A battery of thirteen cells, 11 kg together, is closed at each end by one of these pieces; 24 are needed a year. Coordinates are from the hull's axis, angles from the top. The hull's bore is 213 mm, but both ends of the pack lie inside the joint rings, whose bore is 202 mm. At one end of the pack it is held by M4 threads on a 93 mm radius at 80, 113, 140, 220, 247 and 280°; at the other it slides onto two tapered 6 mm pins on the same radius at 145 and 215°. Four rails run between the ends, each with two M4 threads: at ±20 mm sideways, 73 and 89 mm down, and at ±79.8 mm, 7 and 23 mm down. A lid lies 50 mm above the axis with screws at ±58 mm, and stood on end the vehicle puts 110 N on one piece.

The two ends of the pack differ, but one plate can serve both if it has the holes for both: six for the ring's screws and two for the pins. That leaves one drawing, one jig and one spare.

It is 6 mm 6061-T6, laser-cut and then drilled in the jig, since the rails' positions decide whether the frame is square. The disc has 99.5 mm radius, just enough to back the lower rails' corners, and is cut off flat at 50 mm to seat the lid. Two M3 threads in that edge hold it; 6 mm of plate leaves 1.5 mm on each side of them.

The pin holes are 6.1 mm with a 9 mm countersink, so the tapered pins find them blind. The eight rail screws are countersunk to leave the outer face flat. Six M4 screws share the 110 N easily.

The part in OpenSCAD (millimetres):

```openscad
// End plate.

$fn = 96;

CHASSIS_PCR = 93;
CHASSIS_SCREWS = [113, 140, 220, 247];
CHASSIS_PINS = [145, 215];
PACK_SCREWS = concat([80], CHASSIS_SCREWS, [280]);
DOWEL_D = 6;
FRAME_R = 99.5;
FRAME_T = 6;
RAIL_T = 8;
RAIL_H = 30;
RAIL_SCREW_Z = 8;
CELL_SIZE = [26.5, 148, 91];
CELL_BOTTOM = -64;
END_PLATE_T = FRAME_T;
STRIP_T = 2;
// four rails with rubber strips carry the cells and fix the pack's length
SIDE_RAIL_Z = -15;
FLOOR_RAIL_Y = 20;
STRIP_SQUEEZE = 0.2;  // of the side strips
LID_Z = 50;
LID_SCREW_Y = 58;
SIDE_RAIL_Y = CELL_SIZE[1] / 2 + STRIP_T - STRIP_SQUEEZE + RAIL_T / 2;
COARSE = 0.5;      // M3
CLEARANCE = 4.5;   // M4
SUNK_HEAD = 2.24;  // ISO 10642, head over thread diameter
SIDES = [-1, 1];
PACK_RAILS = [
    for (side = SIDES) [side * FLOOR_RAIL_Y, CELL_BOTTOM - STRIP_T - RAIL_H / 2],
    for (side = SIDES) [side * SIDE_RAIL_Y, SIDE_RAIL_Z]
];
eps = 0.6;

function chassis_point(clock) = CHASSIS_PCR * [sin(clock), cos(clock)];

// A hole down -z, with its countersink and drill point. Depth is that of the full diameter.
module bore(d, depth, thread = 0, pitch = 0, sink = 0) {
    r = d / 2;
    core = (d - pitch) / 2;
    lip = max(r, sink / 2);
    rotate_extrude()
        polygon([
            [0, eps],
            [lip, eps],
            if (lip > r) each [[lip, 0], [r, r - lip]],
            if (thread > 0) each [[r, -thread], [core, -thread]],
            [core, -depth],
            [0, -depth - core * tan(31)]
        ]);
}

module tapped(d, thread, pitch) {
    bore(d, thread + 2 * pitch, thread, pitch);
}

// Two into the end of each rail, in the plane of a frame.
module rail_screws() {
    for (rail = PACK_RAILS, side = SIDES)
        translate([rail[0], rail[1] + side * RAIL_SCREW_Z, END_PLATE_T])
            bore(CLEARANCE, END_PLATE_T + 1, sink = SUNK_HEAD * 4 + 0.2);
}

module frame_holes(clocks) {
    for (clock = clocks)
        translate([each chassis_point(clock), FRAME_T])
            bore(CLEARANCE, FRAME_T + 1);
}

module dowel_holes() {
    for (clock = CHASSIS_PINS)
        translate([each chassis_point(clock), FRAME_T])
            bore(DOWEL_D + 0.1, FRAME_T + 1, sink = 9);
}

module lid_screws() {
    for (side = SIDES)
        translate([side * LID_SCREW_Y, LID_Z, END_PLATE_T / 2])
            rotate([-90, 0, 0])
                tapped(3, 7.5, COARSE);
}

module frame_below(top) {
    intersection() {
        circle(FRAME_R, $fn = 360);
        translate([-FRAME_R - 1, top - 2 * FRAME_R])
            square([2 * FRAME_R + 2, 2 * FRAME_R]);
    }
}

difference() {
    linear_extrude(END_PLATE_T)
        frame_below(LID_Z);
    lid_screws();
    frame_holes(PACK_SCREWS);
    dowel_holes();
    rail_screws();
}
```
